Between motor and brush in a robot vacuum cleaner, one gear on a fixed 2 mm steel pin takes power from the motor and passes it on. Heights count from the floor of the gear case. The motor's brass pinion has 13 teeth, module 0.5, shift +0.35, lies 14.5 mm to one side and spans 6.0 to 10.2 mm. On the opposite side, 14.4 mm away, is a nylon idler of 22 teeth, module 0.8, shift −0.2, spanning 0.5 to 5.5 mm. Both have a 20° pressure angle. The steps wanted are about 3.5:1 in and 1.6:1 out. The pin stands in a 4 mm boss, 1.8 mm high; the cover is at 10.6 mm, and the case leaves a radius of 13.8 mm. In a jam the gear passes on 0.12 N m; it normally runs at 2,200 rpm in grease. 100,000 a year.

The centre distances settle the teeth: 45 at module 0.5 toward the motor, 14 at module 0.8 toward the idler. The shifts, −0.35 and +0.2, mirror those of the mates.

Both sets are one acetal moulding. It runs on a bare steel pin with little friction, and wears well against nylon and brass. In a jam the small gear's teeth carry 0.12 / 0.0056 = 21 N; over the idler's 5 mm width that is roughly 18 MPa in bending, which acetal takes.

The large wheel is 3.8 mm wide, a little narrower than the brass pinion, and at its drawn height, 6.2 to 10.0 mm, it is fully covered. The gear can slide up 0.6 mm to the cover, though. Then 0.4 mm of the wheel stands past the pinion, and 3.4 mm still mesh, enough for the 0.12 / 0.01125 = 11 N there. The small gear is 5.7 mm long for the idler's 5 mm; with the gear against the cover 4.4 mm of that mesh, and the jam stress rises to 18 × 5 / 4.4 = 20 MPa, which acetal takes too. The bore is 2.12 mm, for free running.

The pin's boss would collide with the gear, so a recess 5 mm across and 1.4 mm deep swallows it. That still leaves 2.3 mm to the tooth roots. The diameters step only once, so a mould of two halves is enough.

The part in build123d (millimetres):

```python
"""Roller first gear. z = 0 is its lower face, 0.5 above the floor of the gear case."""

import math
from build123d import *

DRAFT = 0.6
PIN_RUN = 2.12
PIN_BOSS, PIN_BOSS_H = 4, 1.4  # a pin's seat, where it reaches into its gear
ROLLER_STAGES = [(0.5, 13, 45, 0.35), (0.8, 14, 22, 0.2), (0.8, 22, 26, -0.2)]


def at_angle(r, degrees, centre=(0, 0)):
    return centre[0] + r * math.cos(math.radians(degrees)), centre[1] + r * math.sin(math.radians(degrees))


def upward(face):
    return face if face.normal_at().Z > 0 else -face


def disc(d, at=(0, 0)):
    return Face(Wire.make_circle(d / 2, Plane((*at, 0))))


def prism(shape, z0, z1, draft=DRAFT, on=Plane.XY):
    """The sketch extruded from z0 to z1, narrowing by the draft as it goes."""
    solid = Solid.extrude(upward(shape.face()).moved(Location((0, 0, z0))), (0, 0, z1 - z0))
    if draft:
        sides = [f for f in solid.faces() if abs(f.normal_at().Z) < 0.5]
        solid = solid.draft(sides, Plane((0, 0, z0), z_dir=(0, 0, z1 - z0)), draft)
    return solid.moved(on.location)


def rod(d, at, z0, z1, draft=0, on=Plane.XY):
    return prism(disc(d, at), z0, z1, draft, on)


def cut(*solids):
    add(list(solids), mode=Mode.SUBTRACT)


def tip_r(module, count, shift):
    return module * (count / 2 + min(shift + 1, 1.25))


def teeth(module, count, shift):
    """A spur gear of 20 degrees with a tooth on +x, thinned for a backlash of 0.2 module; each flank is an arc through its involute."""
    pitch, alpha = module * count / 2, math.radians(20)
    base, root, tip = pitch * math.cos(alpha), pitch + module * (shift - 1.25), tip_r(module, count, shift)
    involute = lambda a: math.tan(a) - a
    half = lambda r: math.degrees((math.pi / 2 + 2 * shift * math.tan(alpha) - 0.1) / count + involute(alpha) - involute(math.acos(min(base / r, 1))))
    foot = max(base, root)
    radii, edges = [foot + (tip - foot) * f for f in (0, 0.45, 1)], []
    for k in range(count):
        a = 360 * k / count
        for way in (-1, 1):
            edges.append(Edge.make_three_point_arc(*(at_angle(r, a + way * half(r)) for r in radii)))
            edges += [Edge.make_line(at_angle(root, a + way * half(foot)), at_angle(foot, a + way * half(foot)))] if foot > root else []
        edges.append(Edge.make_three_point_arc(*(at_angle(tip, a + way * half(tip)) for way in (-1, 0, 1))))
        edges.append(Edge.make_three_point_arc(at_angle(root, a + half(foot)), at_angle(root, a + 180 / count), at_angle(root, a + 360 / count - half(foot))))
    return Face(Wire.combine(edges)[0])


def pinion_of(stage):
    return teeth(stage[0], stage[1], stage[3])


def wheel_of(stage):
    return teeth(stage[0], stage[2], -stage[3])


def pin_boss_room():
    return rod(PIN_BOSS + 1, (0, 0), 0, PIN_BOSS_H)


def cluster(wheel, wheel_z, pinion, pinion_z, *rooms):
    """A wheel and a pinion in one piece, which runs on a pin."""
    with BuildPart() as gear:
        add([prism(wheel_of(wheel), *wheel_z, 0), prism(pinion_of(pinion), *pinion_z, 0)])
        cut(rod(PIN_RUN, (0, 0), -1, 20), *rooms)
    return gear.part


result = cluster(ROLLER_STAGES[0], (5.7, 9.5), ROLLER_STAGES[1], (0, 5.7), pin_boss_room())
```
